- Ties the two side plates of a robot's upper arm together at the front, and carries the wiring on its rear face.
- Datum: the shoulder's axis, v up the arm. The web's middle plane lies 61 in front of the axis.
- Side plates: inner faces 68 apart, M5 clearance holes at v = 60, 140, 220, 300 and 380. For 5 mm dowels they have a round hole at v = 368 and a lengthwise slot at v = 72.
- Wiring: two saddle clamps, 46 wide and 12 long, with M4 screws at v = 140 and 300. M4 earth screws at v = 60, 12 off centre, and at v = 380.
- The leads bend round both ends as the arm moves.
- A crank's heel sweeps 66 mm radius about the shoulder, between the plates.
- Load: the plates push lengthwise against each other with up to 2.5 kN here.
- Oil mist; 300 a year.

Width matters most here: it sets the gap between the side plates and keeps them parallel. The web starts as a 10 mm laser blank of 6061-T6 and is milled to 68 mm across.

Five M5 threads in each edge clamp the plates. Two 5 mm dowels per edge line them up. Only the dowel in the plate's round hole resists lengthwise slip, at 2.5 kN ÷ 19.6 mm² = 127 N/mm² if the screws' friction gives no help. The other, in its slot, lets the spacing vary.

The web is 362 mm long. Its lower end stops at v = 39, clear of the crank's heel. Four windows, 42 × 40 mm, lie between the screw rows and leave solid lands under the clamps.

Both ends are rounded R3 on the wiring side, since a sharp edge there would cut into leads that flex with every stroke.

CAD program (build123d, mm):

```python
"""Arm web. The front one, which carries the harness.

x runs up the arm from v = 60, y to the robot's left, and z to the rear from the web's front face.
"""

from build123d import *

PITCH = {3: 0.5, 4: 0.7, 5: 0.8, 6: 1, 8: 1.25, 10: 1.5, 16: 2}
CORE = {3: 2.5, 4: 3.3, 5: 4.2, 6: 5, 8: 6.8, 10: 8.5, 16: 14}
LEAD_IN = 0.5
EDGE_R = 3  # on the ends of the webs, where the harness bends round them
HARNESS_W = 12
ARM_GAP = 68
WEB_T, WEB_PITCH, WEB_SCREWS, WEB_END, WEB_WINDOW, WEB_WINDOW_R = 10, 80, 5, 21, (42, 40), 6
WEB_CLAMPS, WEB_EARTHS = (1, 3), [(0, HARNESS_W), (4 * WEB_PITCH, 0)]  # the screws beside which a cable clamp sits; the earth lugs
WEB_DOWEL, WEB_DOWEL_IN = (5, 16), 12  # two in each edge, so far from the end screws
TOP = (Align.CENTER, Align.CENTER, Align.MAX)


def on(points, z=0, up=1):
    """Places on a face at height z that looks up (1) or down (-1)."""
    return Locations(*[Location((*point, z), (0 if up > 0 else 180, 0, 0)) for point in points])


def facing(normal, points):
    """Places on a face that looks along normal."""
    return Locations(*[Plane(point, z_dir=normal).location for point in points])


def drilled(diameter, depth):
    Cylinder(diameter / 2, depth, align=TOP, mode=Mode.SUBTRACT)


def seat(diameter, depth):
    """A bored or reamed hole with its lead-in."""
    drilled(diameter, depth)
    Cone(diameter / 2 - LEAD_IN, diameter / 2 + LEAD_IN, 2 * LEAD_IN, align=TOP, mode=Mode.SUBTRACT)


def dowelled(diameter, depth):
    """A blind reamed hole, drilled a little deeper."""
    seat(diameter, depth)
    drilled(diameter - 0.2, depth + 1)


def tapped(size, depth, through=0):
    """A thread whose core is drilled three pitches deeper, or through."""
    drilled(size, depth)
    drilled(CORE[size], through or depth + 3 * PITCH[size])


WEB_THREADS = [[k * WEB_PITCH for k in range(count)] for count in (WEB_SCREWS, WEB_SCREWS - 1)]  # along the front and the rear web
WEB_DOWELS = [[row[0] + WEB_DOWEL_IN, row[-1] - WEB_DOWEL_IN] for row in WEB_THREADS]


def web_plate(threads, dowels, end, windows):
    """Drawn with its first screw on x = 0."""
    with BuildPart() as web:
        with BuildSketch():
            with Locations((-WEB_END, 0)):
                Rectangle(WEB_END + threads[-1] + end, ARM_GAP, align=(Align.MIN, Align.CENTER))
            with Locations(*[(x + WEB_PITCH / 2, 0) for x in windows]):
                RectangleRounded(*WEB_WINDOW, WEB_WINDOW_R, mode=Mode.SUBTRACT)
        extrude(amount=WEB_T)
        for hand in (-1, 1):
            with facing((0, hand, 0), [(x, hand * ARM_GAP / 2, WEB_T / 2) for x in threads]):
                tapped(5, 13)
            with facing((0, hand, 0), [(x, hand * ARM_GAP / 2, WEB_T / 2) for x in dowels]):
                dowelled(WEB_DOWEL[0], WEB_DOWEL[1] / 2)
    return web.part


def end_edges(web):
    """The two edges by which the harness leaves the top of a web."""
    across = web.edges().filter_by(Axis.Y).group_by(Axis.Z)[-1].sort_by(Axis.X)
    return [across[0], across[-1]]


WEB_FIXINGS = [(k * WEB_PITCH, 0) for k in WEB_CLAMPS] + WEB_EARTHS

with BuildPart() as web:
    add(web_plate(WEB_THREADS[0], WEB_DOWELS[0], WEB_END, WEB_THREADS[0][:-1]))
    fillet(end_edges(web), EDGE_R)
    with on(WEB_FIXINGS, WEB_T):
        drilled(4, WEB_T)

result = web.part
```
